Job: carry a cam's push to two contact bridges, and force the upper one open even if it has welded. Datum: centre of the case chamber, y up, z from the case's back.

The case guides the part in a 5.4 mm wide channel, with its floor at z 1.5 and the lid over it at z 8.2; the case's upper chamber wall at y 9 is the rest stop. The bridges are 1 mm thick. At rest the upper one's underside is at y 4.3 and the lower one's top at y −1.3; each is notched 7.4 mm wide behind z 3.4. A 4.6 mm spring cup stands between them. The upper must be driven down after 1 mm, the lower must land after 3 mm, and 5.2 mm must stay possible. A 4.2 mm return spring, centred like the cup at z 5.6, pushes from a seat at y −17.5.

The cam's axis is at y 40.8, 13.5 mm to one side. Its flat lies 7.8 mm below the axis and should touch first at 13°. 8 N, 240 V, +70 °C; 40,000 a year.

Flame-retardant PBT-GF30 is chosen because it hardly swells in damp air, so 0.2 mm of sliding play each side is enough. All windows open to the front for a simple mould, and a 1.5 mm spine joins the parts behind them.

The upper bridge's slot leaves 1 mm above the bridge. After that a solid shoulder pushes it off its contacts, with no spring in the path. The lower slot leaves 2.2 mm above its bridge, so the plunger can go on from 3 to 5.2 mm after the bridge has landed. A 5 mm pocket between the slots takes the cup.

The 7 mm body stops at the chamber wall, and a 5 mm stem goes through to the cam. Its half-round nose is centred at y 27.1: at 13°, 13.7 cos 13° − 13.5 sin 13° = 10.3 mm, which is the flat's 7.8 plus the nose's 2.5. A heel seats the return spring, and a thin tail runs behind it.

The model, in OpenSCAD:

```openscad
// Plunger.

$fn = 96;
eps = 0.01;

CASE_WALL = 1.5;
CHAMBER_Y = 9;
TERMINAL_T = 1.5;
FIXED_TIP_H = 1.2;
MOVING_TIP_H = 1;
GAP = 3;
WIPE = 1;
OVERTRAVEL = 1.2;  // the cam's rim takes 0.3 of the overtravel
STEM_W = 5;
BODY_W = 7;
NOSE_Y = 27.1;
SLIDE_PLAY = 0.2;
PLUNGER_BACK = 1.7;
SPINE = 3.2;
PLUNGER_FRONT = 8;
NOSE_DRAFT = 0.5;
BRIDGE_T = 1;
NC_Y = CHAMBER_Y - TERMINAL_T - FIXED_TIP_H - MOVING_TIP_H - BRIDGE_T;  // underside of the upper bridge
NO_Y = GAP - NC_Y;  // top of the lower bridge
HEEL_Y = NO_Y - BRIDGE_T - CASE_WALL;
CUP_D = 4.6;

depth = PLUNGER_FRONT - SPINE;
window_y = (NOSE_Y + CHAMBER_Y + 1) / 2;

function slope(height, draft) = abs(height) * tan(draft);

// size is taken at the base; a positive draft narrows upwards, a negative one widens
module drafted_rect(size, height, draft) {
    inset = slope(height, draft);
    linear_extrude(height, scale = [1 - 2 * inset / size.x, 1 - 2 * inset / size.y], slices = 1)
        square(size, center = true);
}

// round-ended bar along y, between the end centres y1 and y2
module drafted_slot(y1, y2, r, height, draft) {
    hull()
        for (y = [y1, y2])
            translate([0, y, 0])
                cylinder(h = height, r1 = r, r2 = r - slope(height, draft));
}

// inner corner between stem and shoulder, rounded wider towards the front
module stem_root(height) {
    translate([STEM_W / 2, CHAMBER_Y, 0])
        difference() {
            translate([-1, -1, 0])
                cube([1, 1, height]);
            cylinder(h = height + eps, r1 = 0, r2 = slope(height + eps, NOSE_DRAFT));
        }
}

module body() {
    height = PLUNGER_FRONT - PLUNGER_BACK;
    translate([0, 0, PLUNGER_BACK]) {
        translate([0, (HEEL_Y + CHAMBER_Y) / 2, 0])
            drafted_rect([BODY_W, CHAMBER_Y - HEEL_Y], height, NOSE_DRAFT);
        drafted_slot(CHAMBER_Y - STEM_W, NOSE_Y, STEM_W / 2, height, NOSE_DRAFT);
        stem_root(height);
        mirror([1, 0, 0])
            stem_root(height);
    }
}

// tail, behind the plunger spring
module tail() {
    translate([-STEM_W / 2, HEEL_Y + 1 - 9.2, PLUNGER_BACK])
        cube([STEM_W, 9.2, SPINE - PLUNGER_BACK]);
}

difference() {
    union() {
        body();
        tail();
    }

    // a slot for each bridge, and a pocket for spring and cup between them
    for (span = [[NC_Y - SLIDE_PLAY, NC_Y + BRIDGE_T + WIPE],
                 [NO_Y - BRIDGE_T, NO_Y + WIPE + OVERTRAVEL]])
        translate([0, (span[0] + span[1]) / 2, SPINE])
            drafted_rect([BODY_W + 2, span[1] - span[0]], depth + eps, -0.5);
    translate([0, (NC_Y + NO_Y) / 2, SPINE])
        drafted_rect([CUP_D + 2 * SLIDE_PLAY - 2 * slope(depth, 0.5),
                      NC_Y - NO_Y - 2 * slope(depth, 0.5)], depth + eps, -0.5);

    // window along the stem
    translate([0, window_y, SPINE])
        drafted_slot(-(NOSE_Y - 0.5 - window_y), NOSE_Y - 0.5 - window_y,
                     1.8 / 2 - slope(depth, 0.5), depth + eps, -0.5);
}
```
